This part holds the plastic valve seat in a gas regulator and closes off its inlet side. Heights are from the floor of the body's bore.

- Body, 316L: M18 × 1 thread from 2 to 10 mm, 17 mm bore below; a 38 mm chamber above.
- Seal: PTFE ring, 14.7 × 12.4 × 1 mm, in a floor recess 15 mm wide and 0.8 mm deep.
- Seat: PCTFE disc, 9.09 × 2 mm, underside at 9.5 mm, orifice 2.5 mm. Inlet gas pushes it up.
- Seat holder, from below: 12 mm shoulder at 0, M10 × 0.75 from 2 to 7.5 mm, 9 mm nose up to 9.5 mm.
- A 1.5 mm poppet nose passes through to a diaphragm at 15 mm. Stop the diaphragm after 0.5 mm of downward travel, without shutting off the gas.
- High-purity nitrogen or argon, 207 bar, proof 310 bar; -40 to +74 °C.
- 1,000 a year.

One piece has to seal proof pressure, back the seat and stop the diaphragm. I turn it from 19 mm hexagon bar, so the socket's grip is already there. 316L suits the pure gas and expands with the body.

The 16.7 mm nose stands on the body's floor outside the seal recess, so the PTFE is squeezed to 0.8 mm. The hexagon stays 0.5 mm above the chamber floor, so the nose lands first. Proof pressure lifts with 177 mm² × 31 MPa = 5.5 kN; 25 N·m clamps with about 25 / (0.2 × 0.018) = 6.9 kN, but only when greased. Dry, 316L on 316L has a factor of about 0.3, which leaves 25 / (0.3 × 0.018) = 4.6 kN, too little, and the threads can seize. So both threads and the nose's end get a thin film of clean PFPE grease, fit for high-purity gas, before tightening.

The seat is pressed into a 9 mm pocket under a 3 mm roof. The roof's 2.6 mm hole leaves 3.5 mm² round the poppet's nose, against 3.1 mm² in the orifice, so the orifice stays narrowest.

The head, at 14.5 mm, stops the diaphragm. A milled slot, 2.5 mm wide and 1.5 mm deep, lets gas out when the diaphragm rests there.

The model, in CadQuery:

```python
"""Seat retainer. Tightened to 25 N m, its nose stands on the body's floor, metal to metal, round the seal."""

import math

import cadquery as cq

RELIEF_W = 2
EDGE, LEAD = 0.3, 0.7  # a broken edge; the lead of a thread
MEMBRANE_Z = 46
RETAINER_D = 18
RETAINER_Z = 31
HOLDER_THREAD = 10
HOLDER_PITCH = 0.75
HOLDER_SPIGOT = 9.5
HOLDER_TAPPED = 8
DISC_D = 9
DISC_T = 2
LIFT = 0.5
RETAINER_AF, RETAINER_HEAD, RETAINER_NOSE_D, RETAINER_NOSE, RETAINER_BORE, GAS_SLOT_W, GAS_SLOT_H = 19, 4, 16.7, 2, 2.6, 2.5, 1.5
NOSE_EDGE = 0.1
RETAINER_H = MEMBRANE_Z - LIFT - RETAINER_Z


def turned(*points):
    """A solid of revolution about Z from its (diameter, height) points, closed along the axis."""
    profile = [(0, points[0][1])] + [(d / 2, z) for d, z in points] + [(0, points[-1][1])]
    return cq.Workplane("XZ").polyline(profile).close().revolve(360, (0, 0), (0, 1))


def hexagon(af, z0, z1):
    """A hexagonal prism with a corner on +X."""
    r = af / 2 / math.cos(math.radians(30))
    corners = [(r * math.cos(math.radians(a)), r * math.sin(math.radians(a))) for a in range(0, 360, 60)]
    return cq.Workplane("XY", origin=(0, 0, z0)).polyline(corners).close().extrude(z1 - z0)


head, core = RETAINER_H - RETAINER_HEAD, HOLDER_THREAD - HOLDER_PITCH

shank = turned(
    (RETAINER_NOSE_D - 2 * NOSE_EDGE, 0),
    (RETAINER_NOSE_D, NOSE_EDGE),
    (RETAINER_NOSE_D, RETAINER_NOSE),
    (RETAINER_D, RETAINER_NOSE + LEAD),
    (RETAINER_D, head - RELIEF_W),  # M18 x 1
    (RETAINER_NOSE_D, head - RELIEF_W),
    (RETAINER_NOSE_D, head),
)
socket = turned(
    (HOLDER_THREAD, 0),
    (HOLDER_THREAD, HOLDER_TAPPED),
    (core, HOLDER_TAPPED),
    (core, HOLDER_SPIGOT - EDGE),
    (DISC_D, HOLDER_SPIGOT),  # leads the seat in
    (DISC_D, HOLDER_SPIGOT + DISC_T),
)
gas_slot = cq.Workplane("XY", origin=(0, 0, RETAINER_H - GAS_SLOT_H)).box(
    GAS_SLOT_W, 2 * RETAINER_AF, GAS_SLOT_H, centered=(True, True, False)
)  # stays open when the diaphragm lands on the head

result = (
    shank.union(hexagon(RETAINER_AF, head, RETAINER_H))
    .cut(socket)
    .faces(">Z")
    .workplane(origin=(0, 0, RETAINER_H))
    .hole(RETAINER_BORE)
    .cut(gas_slot)
)
```
